Three hose ends in each kit sit on connector barbs, and we want no clamps or tools there. Design what holds the hose on: 15,000 a year.

Datum is the end face of the connector, with the barb pointing away from it. Three teeth, 20.8 mm in diameter and 6 mm apart, begin at 5 mm and end at 23 mm. The hose has a 19 mm bore and is 24.6 mm outside; over the teeth it swells to 25.6 mm. It ends at the face.

Your part waits on the free hose while the barb goes in, then is pushed towards the connector by hand. Two release tails lie beside the first 3 mm and need to move, so stay within 36 mm diameter.

Water at 0.3 bar pushes the hose off with about 10 N. Salt water, sun, occasional tugs.

A plain sleeve does this if its bore is slightly smaller than the swollen hose. Mine runs from 25.1 mm near the connector to 25.5 mm at the far end, against 25.6 mm of hose, so it presses the hose onto all three teeth. It is 24 mm long and covers them fully.

To stay put, it has an inner bead of 24.7 mm, 2.5 mm from the connector's end. The bead slides freely along the 24.6 mm hose, is forced over the swollen part, and drops behind the tooth nearest the connector. A flared mouth of 26.2 mm leads it on.

Acetal suits this: it is slippery, springy and stable in water. Sun makes plain acetal chalk and crack, so it must be a black, UV-stabilised grade. At 30.4 mm outside, the wall is 2.1 to 2.8 mm and the release tails keep their room.

It is injection moulded on two cores that meet at the bead, so the undercut needs no slides.

CAD program (FreeCAD, mm):

```python
"""Ferrule. Squeezes the hose on the barbs; the bead in its mouth locks behind the tooth nearest the connector."""

import FreeCAD as App
import Part
from FreeCAD import Vector

FERRULE_D, FERRULE_L, FERRULE_BEAD = 30.4, 24, 2.5
BARB_Z = 5
HOSE_D = 24.6
CUFF_D = 25.6

# (diameter, height) points, revolved about z
profile = [
    (HOSE_D + 0.1, FERRULE_BEAD),
    (CUFF_D + 0.6, 0),
    (FERRULE_D, 0),
    (FERRULE_D - 0.6, FERRULE_L),
    (CUFF_D - 0.1, FERRULE_L),
    (CUFF_D - 0.5, BARB_Z),
]

points = [Vector(d / 2, 0, z) for d, z in profile]
face = Part.Face(Part.makePolygon(points + points[:1]))
ferrule = face.revolve(Vector(0, 0, 0), Vector(0, 0, 1), 360)

top_edges = [e for e in ferrule.Edges if e.BoundBox.ZMin > FERRULE_L - 0.01]
outer_edge = max(top_edges, key=lambda e: e.Curve.Radius)
ferrule = ferrule.makeFillet(1.5, [outer_edge])

result = ferrule
Part.show(result)
```
